Body for a sealed roller lever limit switch, 200,000 a year, 130 g at most, in coolant and 1 m of water; a frame holds it by four holes on 58.7x30.2 mm, with M5 from the front or M6 from behind. From their centre on the mounting face, x towards the cable, a G1/2 gland with 13 mm of thread enters 22 up, and at x = -34, 15.1 up, a head with M3 screws, 3.1 mm pegs and a 20x1.5 O-ring mounts four ways on a 20 mm square, its keyed plunger (shank 7.85, flange 17.4) sliding 2.4 in, pushed 7.3 off-axis. The 25x30 contact block sits 9.3 up on M3.5 screws at (-16.5, -10.3) and (15.5, ±7), the gasketed cover 34.6 up on M4 at (-28, 0) and (20.7, ±15.6); an M4 earth screw goes inside, and the lever brings 13.34 N sideways, 48 beyond the head joint.

The body joins several parts in fixed places, keeps water out and may weigh 130 g. I die-cast it in aluminium A380, with a slide at each end: roughly 40 cm3 of metal is about 110 g, where zinc would be 270 g. Draft takes the side walls from 2.6 mm at the rim to 4.1 mm near the floor, and pockets in the back core out the thick places. Bores and threads are machined. The slide at the cable end also cores the gland's port. With the 2 mm lead-in alone, the casting would be solid there for about 12.6 mm up to the cavity. It would cast porous, and boring the port would open the pores in a wall that must keep water out. The core is 13 mm deep, 18 mm wide behind the lead-in and has 1 degree of draft. That leaves 0.3 to 0.5 mm a side to bore to the thread's 18.63 mm, and a skin of 1.3 to 1.9 mm before the cavity, which the boring takes away.

The plunger's guide is 14.8 mm long, in a block that reaches into the cavity. Pushed 7.3 mm off its axis, the plunger would jam by tilting alone only at a friction of 14.8 / (2 x 7.3) = 1.0. Four slits take its key in any quarter turn.

The O-ring's groove is 1.15 mm deep, a squeeze of 0.35 / 1.5 = 23%, and lies inside the head's screws, so these need no seals. The 5.2 mm mounting holes pass M5 and are tapped M6 for 15 mm from behind.

The model, in CadQuery:

```python
"""Housing."""

from math import radians, tan
import cadquery as cq

LENGTH, WIDTH, CORNER = 68, 40, 4.5
FOOT, LEDGE_Z, RIM_Z, DRAFT, CORE_DRAFT = 0.8, 29.5, 34.6, 1, 1.8
MOUNT_X, MOUNT_Y, MOUNT_D = 58.7, 30.2, 5.2
MOUNT_TAP = 15  # M6 from behind
CONDUIT_D = 20.96
CONDUIT_Z = 22
CONDUIT_MOUTH = 22
CONDUIT_CORE_D, CONDUIT_CORE = 18.1, 13  # width at the end face, and depth
COVER_END, TOWER_Z, FLAT_W = 29, 38.2, 27.8
FLOOR_Z, SEAT_Z = 3.3, 9.3
CAVITY = [(-23.4, 8.5), (-20, 16.8), (12.8, 16.8), (19.8, 10.1)]
POCKETS = [(27, 9, 18.5, 8), (-24.7, 12, 9, 6)]  # coring in the back
CORE_PINS = [(21.6, -14.6, 5.6, 20), (21.6, 14.6, 5.6, 20), (-22.5, 7.8, 4.2, 14)]
COVER_SCREWS = [(-28, 0), (20.7, -15.6), (20.7, 15.6)]
SWITCH_SCREWS, EARTH, EARTH_Z = [(-16.5, -10.3), (15.5, -7), (15.5, 7)], (-17.9, 8.6), 25
GUIDE_D, GUIDE_END, GUIDE_WALL, RECESS_D, RECESS, SLIT_DEPTH = 8, -16.6, 2.2, 18.2, 2.6, 7.7  # plunger guide
GROOVE_R = 11
GROOVE_W = 1.9
GROOVE = 1.15
AXIS_Z = 15.1
HEAD_SCREW = 10
PEG_L = 1.6
PEG_HOLE = 3.2
HEAD_END_PLANE = cq.Plane(origin=(-LENGTH / 2, 0, AXIS_Z), xDir=(0, 1, 0), normal=(-1, 0, 0))
CONDUIT_PLANE = cq.Plane(origin=(LENGTH / 2, 0, CONDUIT_Z), xDir=(0, 1, 0), normal=(1, 0, 0))


def symmetric(half, radii, z):
    """An outline at height z from the corners of its +y half, each rounded by its radius."""
    points = [(x, -y, z) for x, y in half] + [(x, y, z) for x, y in half[::-1]]
    face = cq.Face.makeFromWires(cq.Wire.makePolygon(points, close=True))
    for (x, y), r in zip(half, radii):
        if r:
            face = face.fillet2D(r, [v for v in face.Vertices() if abs(v.X - x) + abs(abs(v.Y) - y) < 1e-4])
    return face.outerWire()


def rim_outline(end, z):
    """The outline that the housing's rim, the gasket and the cover share."""
    side = WIDTH / 2 - (RIM_Z - FOOT) * tan(radians(DRAFT))
    half = [(-32.3, 9.3), (-26.3, 9.3), (-21.8, side), (24.8, side), (24.8, 9.7), (end, 9.7)]
    return symmetric(half, [2, 3.5, 5, 4.2, 3.8, 0], z)


def opening(z):
    """The mouth of the housing."""
    return symmetric(CAVITY, [2.5] * 4, z)


def rounded_rect(length, width, radius):
    return cq.Sketch().rect(length, width).vertices().fillet(radius)


def make_housing_casting():
    tower = (
        cq.Workplane(origin=(COVER_END + 5, 0, LEDGE_Z - 1))
        .rect(10, 19.7)
        .extrude(TOWER_Z - LEDGE_Z + 1, taper=DRAFT)
        .faces(">Z").edges().fillet(0.6)
    )

    cavity = (
        cq.Workplane()
        .add(opening(RIM_Z)).toPending()
        .extrude(FLOOR_Z - RIM_Z, taper=CORE_DRAFT)
        .faces("<Z").edges().fillet(1)
    )
    switch_bosses = (  # bosses for the switch
        cq.Workplane(origin=(0, 0, FLOOR_Z))
        .pushPoints([(x + (3 if x > 0 else -3), y) for x, y in SWITCH_SCREWS])
        .slot2D(14, 8.6)
        .extrude(SEAT_Z - FLOOR_Z, taper=3)
    )
    guide = (  # it lengthens the plunger's guide
        cq.Workplane(origin=(GUIDE_END - 5, 0, AXIS_Z + GUIDE_D / 2 + GUIDE_WALL))
        .placeSketch(rounded_rect(10, GUIDE_D + 2 * GUIDE_WALL, 1.5))
        .extrude(-RIM_Z, taper=-CORE_DRAFT)
    )
    earth_boss = (  # the earth screw stands high, with room for a lug across the guide
        cq.Workplane(origin=(EARTH[0] - 3, EARTH[1], EARTH_Z))
        .slot2D(13, 7)
        .extrude(-RIM_Z, taper=-CORE_DRAFT)
    )
    cavity = cavity.cut(switch_bosses).cut(guide).cut(earth_boss)

    body = (
        cq.Workplane(origin=(0, 0, FOOT))
        .placeSketch(rounded_rect(LENGTH, WIDTH, CORNER))
        .extrude(LEDGE_Z - FOOT, taper=DRAFT)
        .faces(">Z").edges().chamfer(0.4)
    )
    flats = (  # flats for the head and the gland
        cq.Workplane(origin=(0, 0, FOOT))
        .rect(LENGTH + 4, FLAT_W)
        .extrude(LEDGE_Z - FOOT, taper=DRAFT)
    )
    rim = (
        cq.Workplane()
        .add(rim_outline(COVER_END + 1, FOOT)).toPending()
        .offset2D((RIM_Z - FOOT) * tan(radians(DRAFT)), "intersection")
        .extrude(RIM_Z - FOOT, taper=DRAFT)
    )
    feet = (  # feet
        cq.Workplane(origin=(0, 0, FOOT))
        .placeSketch(
            cq.Sketch()
            .rarray(LENGTH - 9.4, WIDTH - 9.4, 2, 2)
            .rect(9.2, 9.2)
            .reset()
            .vertices()
            .fillet(CORNER - 0.1)
        )
        .extrude(-FOOT, taper=5)
    )
    body = (
        body.union(flats)
        .union(rim)
        .union(tower)
        .union(feet)
        .intersect(cq.Workplane().box(LENGTH, 2 * WIDTH, 3 * TOWER_Z))
        .cut(cavity)
    )

    for x, length, width, depth in POCKETS:
        body = body.cut(
            cq.Workplane(origin=(x, 0, FOOT))
            .placeSketch(rounded_rect(length, width, 2))
            .extrude(depth, taper=3.9)
        )
    for x, y, d, depth in CORE_PINS:
        body = body.cut(cq.Workplane(origin=(x, y, FOOT)).circle(d / 2).extrude(depth, taper=2.4))

    # lead-in of the thread
    body = body.cut(cq.Workplane(CONDUIT_PLANE).circle(CONDUIT_MOUTH / 2).extrude(-2, taper=45))
    # the slide cores the port, and leaves stock for the thread
    body = body.cut(cq.Workplane(CONDUIT_PLANE).circle(CONDUIT_CORE_D / 2).extrude(-CONDUIT_CORE, taper=1))
    body = body.cut(
        cq.Workplane(HEAD_END_PLANE)
        .circle(GROOVE_R + GROOVE_W / 2)
        .circle(GROOVE_R - GROOVE_W / 2)
        .extrude(-GROOVE)
    )
    body = body.cut(cq.Workplane(HEAD_END_PLANE).circle(RECESS_D / 2).extrude(-RECESS, taper=7))
    # four slits key the plunger to work one way, the other, or both
    for width, height in [(12.8, 2.7), (2.7, 12.8)]:
        body = body.cut(cq.Workplane(HEAD_END_PLANE).rect(width, height).extrude(-SLIT_DEPTH, taper=3.3))
    return body


body = (
    make_housing_casting()
    .cut(cq.Workplane().rarray(MOUNT_X, MOUNT_Y, 2, 2).circle(MOUNT_D / 2).extrude(LEDGE_Z))
    .cut(cq.Workplane().rarray(MOUNT_X, MOUNT_Y, 2, 2).circle(6 / 2).extrude(MOUNT_TAP))
)
body = (
    body.copyWorkplane(cq.Workplane(origin=(0, 0, RIM_Z)))
    .pushPoints(COVER_SCREWS).hole(4, 9)
    .pushPoints(COVER_SCREWS).hole(3.3, 10.5)
)
body = (
    body.copyWorkplane(cq.Workplane(origin=(0, 0, SEAT_Z)))
    .pushPoints(SWITCH_SCREWS).hole(3.5, 5.4)
    .pushPoints(SWITCH_SCREWS).hole(2.9, 6.5)
)
body = (
    body.copyWorkplane(cq.Workplane(origin=(0, 0, EARTH_Z)))
    .pushPoints([EARTH]).hole(4, 8.5)
    .pushPoints([EARTH]).hole(3.3, 10)
)
body = body.copyWorkplane(cq.Workplane(CONDUIT_PLANE)).pushPoints([(0, 0)]).hole(CONDUIT_D, 16)
body = (
    body.copyWorkplane(cq.Workplane(HEAD_END_PLANE))
    .pushPoints([(0, 0)]).hole(GUIDE_D, LENGTH / 2 + GUIDE_END + 1)
    .rarray(2 * HEAD_SCREW, 2 * HEAD_SCREW, 2, 2).cboreHole(3, PEG_HOLE, PEG_L + 0.2, 8)
    .rarray(2 * HEAD_SCREW, 2 * HEAD_SCREW, 2, 2).hole(2.5, 9)
)

result = body
```
